Two filter bags, one of fine mesh inside one of 1 mm felt, need a rigid mouth that staff can take off by hand and that lets no water round either bag. It mates with a collar whose mouth is 204.4 × 34.8 mm inside and about 209 × 38 mm outside at its top face, the datum; an elastic band, 10 mm wide and 1.6 mm thick, seals between them. Two M5 bolts at ±117 mm on the long axis have nuts level with the datum and thumb nuts above, wire hoops 193 × 25 mm overall pass up through the middle, and the frame is taken out through an opening that leaves it 258 × 49 mm. The pump puts 5 kPa across the bags in chlorinated water, which lifts the frame; 2,400 a year.

I mould it in polypropylene, which stands chlorinated water and takes stitching.

Below the datum a spigot of 201.8 × 32.2 mm leaves a 1.3 mm gap in the collar, so the 1.6 mm band is squeezed by a fifth. It is 12 mm deep to carry the whole band. Its throat, about 28 mm wide, clears the hoops by more than 1 mm a side.

Above stands a neck of 210 × 39 mm, 11 mm high, with 2.1 mm walls. The mesh bag is sewn to its inside and the felt bag to its outside, so water can't reach the felt without passing the mesh.

The 3 mm flange between them rests on collar and nuts. Its rounded ears reach out to the bolts. The lift is 36 N (5 kPa × 204.4 × 34.8 mm), or about 18 N a thumb nut, which fingers can hold.

CAD program (build123d, mm):

```python
"""Bag frame. z = 0 on its collar. The mesh bag is sewn inside its neck and the felt bag outside, so that all water passes both."""

import math
from build123d import *

WALL = 3  # moulded walls
DRAFT = 0.6  # degrees
BAG_TOP = 236
FELT_T = 1
COLLAR_SIZE, COLLAR_MOUTH, COLLAR_TOP = (210, 39), (204.4, 34.8), 52  # outside at its root, inside at its top
BAND_SET = 1.3
CUFF_T, CUFF_SPIGOT, CUFF_NECK, CUFF_W, STUD_X = 2.1, 12, 11, 45, 117  # the bag frame
BAG_Z = COLLAR_TOP + WALL
FINE_BAG = (COLLAR_SIZE[0] + 2 * FELT_T, COLLAR_SIZE[1] + 2 * FELT_T, BAG_TOP - BAG_Z, FELT_T)  # length, width, height, cloth


def pad(length, width, r, z0, z1, x=0, y=0, draft=DRAFT):
    """A pad, rib or pocket with round corners, of that size at z0, that tapers toward z1."""
    less = abs(z1 - z0) * math.tan(math.radians(draft))
    with BuildPart() as part:
        for z, inset in ((z0, 0), (z1, less)):
            with BuildSketch(Plane((x, y, z))):
                if r:
                    RectangleRounded(length - 2 * inset, width - 2 * inset, max(r - inset, r / 2))
                else:
                    Rectangle(length - 2 * inset, width - 2 * inset)
        loft(ruled=True)
    return part.part


CUFF = [size - 2 * BAND_SET for size in COLLAR_MOUTH]  # the outside of a bag frame's spigot

throat, neck = [size - 2 * CUFF_T for size in CUFF], [size - 2 * CUFF_T for size in COLLAR_SIZE]
with BuildPart() as frame:
    with BuildSketch():
        RectangleRounded(FINE_BAG[0] + 4, CUFF_W, 4)
        SlotCenterToCenter(2 * STUD_X, 18)
        with GridLocations(2 * STUD_X, 0, 2, 1):
            Circle(5.5 / 2, mode=Mode.SUBTRACT)
    extrude(amount=WALL)
    add([pad(*CUFF, 2, 0, -CUFF_SPIGOT), pad(*COLLAR_SIZE, 0.5, WALL, WALL + CUFF_NECK)])
    add([pad(*throat, 0.5, WALL, -CUFF_SPIGOT), pad(*neck, 0, WALL, WALL + CUFF_NECK, draft=-DRAFT)], mode=Mode.SUBTRACT)

result = frame.part
```
